Behind the steel face of a tailgate latch, this part encloses the mechanism and holds its springs and rubber stops. Take z = 0 at the face's outside, x from the striker's centreline and y from the face's bend. It rests on a back plate at z = -21; the face's inside is at z = -2 and its flanges end at z = -9. Past the bend the face turns 55 degrees toward -z; 4 mm along it a cover takes over from this part, at a plane square to the face there. Two 15 mm pivots stand at (21.5, -55.5) and (-25, -44.5), and a 7 mm rivet at (50.7, -41.5). The first pivot carries the latch's claw, the second its pawl and, under that, a 2 mm lever that needs room down to z = -10.7. Each pivot has a spring coil of 19.7 mm bore, whose straight leg must be held 14.6 mm from the axis, at 28 and 237 degrees. The coils have 3.75 turns of 1.3 mm wire, and a hard slam winds the claw's one up by a further 54 degrees. Rubber tubes, 9 mm outside, 4.4 mm bore and 9.5 mm long, stand at (19.65, -36.25) and (-36, -31). An 8 mm striker, 2 mm off line either way, runs in from -y to y = -48.5 and needs a rubber buffer behind it. It sees -40 to 80 C; 300,000 a year.

So many small supports in one piece call for injection moulding, and PA6-GF30 stays stiff at 80 C. The part is a tray with 2 mm walls and 0.7 degrees of draft. Its rim stops at z = -10, 1 mm short of the flanges.

A 15 mm channel lets the striker in, and a block at its end has a dovetail pocket for the buffer. Sleeves of 15.2 mm bore and 18 mm outside locate the tray on the pivots and carry the coils with 0.85 mm to spare all round. A hard slam winds the claw's coil from 3.75 to 3.9 turns, which shrinks its bore to 21 x 3.75 / 3.9 - 1.3 = 18.9 mm and still leaves 0.45 mm. A 4 mm post, 4.8 mm high, holds each spring's straight leg.

The rubber tubes stretch over 5 mm pins on pedestals that end at z = -11. That leaves 9 mm for a 9.5 mm tube, so the steel face squeezes it by at least 0.5 mm and the rubber presses the tray onto the back plate. The tall posts and the rivet's sleeve stop 0.3 mm short of the face, so they never hold it off. The pedestals are hollow underneath to keep the walls even.

The model, in FreeCAD:

```python
"""Housing."""

import FreeCAD as App
import Part
from FreeCAD import Vector
from math import atan2, cos, degrees, radians, sin, tan

DRAFT, WALL = 0.7, 2  # of mouldings and castings
T = 2
BEND = 55
LEFT, RIGHT, FRONT = -52.5, 62.5, -74.5
CORNER_R = 12
TOP_LEFT = -55.5
TOP_RIGHT = 65.5
BEAD_H = 1.2
CLAW_AT, PAWL_AT, RIVET_AT = (21.5, -55.5), (-25, -44.5), (50.7, -41.5)
BUSH_D = 15
RIVET_D = 7
JAW_T = 5
END_PLAY = 0.5  # of the pawl, between beads pressed into the steel face and the shoulder of the pawl's pivot
SHOULDER_Z = -T - BEAD_H - JAW_T - END_PLAY
LEVER_T = 2
LATCH_SPRING = (1.3, 10.5, 3.75, 12, 11, 8)
CLAW_HOOK = 31
PAWL_HOOK = 240
RIM_Z, PARTING_Z, FLOOR_Z = -10, -12.6, -19
STACK_PLAY = 0.3
SEAM_Y = 4  # where housing and cover meet, measured along the steel face past its bend
NOSE_Y, SIDE_PEG_Y, EDGE_R, INSIDE_R = -91.5, -15.8, 2.5, 0.6
CHANNEL_W, CHANNEL_END = 15, -43.5  # the striker's way through the housing
STOPS_AT = ((19.65, -36.25), (-36, -31))
STOP_Z = -11
STOP_D = 9
STOP_PIN_D = 5
STOP_PIN_L = 7.5
PIN_D = 4
SLEEVES = (*((p, BUSH_D + 0.2, 18, SHOULDER_Z - LEVER_T - 0.1) for p in (CLAW_AT, PAWL_AT)), (RIVET_AT, RIVET_D + 0.5, 11, -T - STACK_PLAY))  # place, bore, outside, top
SPACERS_AT, SPRING_POST_H = ((-46, -55), (34, -27)), 4.8  # a spring's hooked leg passes over the post of its straight one
BUFFER = ((5, -48, 1), (5, CHANNEL_END + 1, 1), (6.8, CHANNEL_END + 6, 1))


def outline(corners, z=0, grow=0):
    """A closed wire through corners (x, y) or (x, y, radius); grow moves a counterclockwise one outward."""
    arcs = []
    for before, (x, y, *r), after in zip((corners[-1], *corners), corners, (*corners[1:], corners[0])):
        corner = Vector(x, y, z)
        u = (Vector(before[0], before[1], z) - corner).normalize()
        v = (Vector(after[0], after[1], z) - corner).normalize()
        inward = (u + v).normalize()
        radius = r[0] if r else 0
        half = u.getAngle(v) / 2
        if grow:
            step = grow if v.cross(u).z > 0 else -grow
            corner = corner - inward * (step / sin(half))
            radius += step
        reach = radius / tan(half)
        middle = corner + inward * (radius / sin(half) - radius)
        arcs.append((corner + u * reach, middle, corner + v * reach))
    last = arcs[-1][2]
    edges = []
    for start, middle, end in arcs:
        edges.append(Part.LineSegment(last, start).toShape())
        if (end - start).Length > 0:
            edges.append(Part.Arc(start, middle, end).toShape())
        last = end
    return Part.Wire(edges)


def tapered(corners, z0, z1, angle=DRAFT, grow=0):
    """A solid on a counterclockwise outline at z0 that narrows toward z1."""
    end_grow = grow - abs(z1 - z0) * tan(radians(angle))
    return Part.makeLoft([outline(corners, z0, grow), outline(corners, z1, end_grow)], True, True)


def fillet_at(solid, z, radius):
    """The solid with its edges at the height z rounded."""
    edges = [e for e in solid.Edges if all(abs(v.Z - z) < 0.01 for v in e.Vertexes)]
    return solid.makeFillet(radius, edges)


def mirrored(half):
    """The corners of a right half, then those of the left one."""
    return [*half, *((-x, *rest) for x, *rest in reversed(half))]


def drafted(places, d, z0, z1, angle=DRAFT):
    """Round posts that have the diameter d at z0 and narrow toward z1."""
    h = abs(z1 - z0)
    end_r = d / 2 - h * tan(radians(angle))
    return [Part.makeCone(d / 2, end_r, h, Vector(x, y, z0), Vector(0, 0, z1 - z0)) for x, y in places]


def flared(places, d, z0, z1):
    """Round posts that have the diameter d at z0 and widen toward z1."""
    return drafted(places, d, z0, z1, -DRAFT)


def housing_plan():
    right = ((14.5, NOSE_Y, 3.5), (21, NOSE_Y, 3.5), (33, -77.3, 3), (47, -77.3, CORNER_R), (64.8, -42, CORNER_R), (RIGHT, -28, 10), (RIGHT, -22, 3), (TOP_RIGHT, -19, 3.5), (TOP_RIGHT, 8, 4))
    left = ((TOP_LEFT, 8, 4), (TOP_LEFT, -28, 6), (LEFT, -33, 6), (LEFT, FRONT, CORNER_R), (-17, FRONT - 1, 3))
    side = CHANNEL_W / 2
    channel = ((-13, -85, 3), (-side, -85, 3), (-side, CHANNEL_END, 2), (side, CHANNEL_END, 2), (side, -82.5, 3.5))
    return (*right, *left, *channel)


def spring_post(at, hook_angle):
    """Where the post stands on which a latch spring's straight leg bears."""
    wire, radius, turns, fixed, hooked, _ = LATCH_SPRING
    angle = hook_angle + 360 * turns + degrees(atan2(hooked, radius))
    arm = App.Rotation(Vector(0, 0, 1), angle).multVec(Vector(radius + (wire + PIN_D) / 2, fixed - 2.5, 0))
    return at[0] + arm.x, at[1] + arm.y


# A tray's outside, drafted both ways from the parting, and the room in it
plan = housing_plan()
outside = tapered(plan, PARTING_Z, FLOOR_Z - WALL).fuse(tapered(plan, PARTING_Z, RIM_Z))
outside = fillet_at(outside, FLOOR_Z - WALL, EDGE_R)
room = tapered(plan, FLOOR_Z, RIM_Z + 1, -DRAFT, -WALL)
tray = fillet_at(outside.cut(room), FLOOR_Z, INSIDE_R)

# A tray with a nose and two pegs
peg = Part.Face(outline(
    ((0, 0), (0, 2.5), (6, 2.5, 1), (6.2, 0.7), (7.6, 0.7, 0.4), (7.7, 0)),
)).revolve(Vector(0, 0, 0), Vector(1, 0, 0), 360).translated(Vector(TOP_RIGHT - 1, SIDE_PEG_Y, PARTING_Z))
finger = Part.Face(outline(
    ((LEFT + 1, -57), (-56.5, -57.3, 1), (-65.5, -65.5, 0.6), (-63.7, -66.4, 0.3), (-62.8, -69, 0.8), (-58.4, -65.3, 1), (LEFT + 1, -65.3)),
    PARTING_Z - 1.3,
)).extrude(Vector(0, 0, 2 * 1.3))
housing = tray.fuse(peg).fuse(finger)

buffer_block = tapered(
    ((-9, CHANNEL_END + 0.2, 2), (9, CHANNEL_END + 0.2, 2), (9, CHANNEL_END + 8, 2), (-9, CHANNEL_END + 8, 2)),
    FLOOR_Z, RIM_Z,
)
buffer_pocket = tapered(mirrored(BUFFER), FLOOR_Z, RIM_Z + 1, -DRAFT)
housing = housing.fuse(buffer_block).removeSplitter().cut(buffer_pocket)

for at, bore, across, top in SLEEVES:
    housing = housing.fuse(drafted([at], across, FLOOR_Z, top)).cut(flared([at], bore, FLOOR_Z - WALL, top))

housing = (
    housing
    .fuse(drafted(STOPS_AT, STOP_D, FLOOR_Z, STOP_Z))
    .fuse(drafted(STOPS_AT, STOP_PIN_D, STOP_Z, STOP_Z + STOP_PIN_L))
    .cut(flared(STOPS_AT, STOP_D - 2 * WALL - 0.5, STOP_Z - WALL, FLOOR_Z - WALL))
    .fuse(drafted(SPACERS_AT, PIN_D, FLOOR_Z, -T - STACK_PLAY))
)
spring_posts = [spring_post(CLAW_AT, CLAW_HOOK), spring_post(PAWL_AT, PAWL_HOOK)]
housing = housing.fuse(drafted(spring_posts, PIN_D, FLOOR_Z, FLOOR_Z + SPRING_POST_H)).removeSplitter()

# The edges along which pins and sleeves stand on the tray's floor
floor = max((f for f in housing.Faces if abs(f.CenterOfMass.z - FLOOR_Z) < 0.01), key=lambda f: f.Area)
roots = [e for w in floor.Wires if not w.isSame(floor.OuterWire) for e in w.Edges]
housing = housing.makeFillet(INSIDE_R, roots)

bend = radians(BEND)
beyond_seam = Part.makeBox(300, 300, 50, Vector(-150, -150, -50))
beyond_seam.Placement = App.Placement(
    Vector(0, SEAM_Y * cos(bend), -SEAM_Y * sin(bend)),
    App.Rotation(Vector(1, 0, 0), 90 - BEND),
).multiply(beyond_seam.Placement)
housing = housing.cut(beyond_seam)

result = housing
Part.show(result)
```
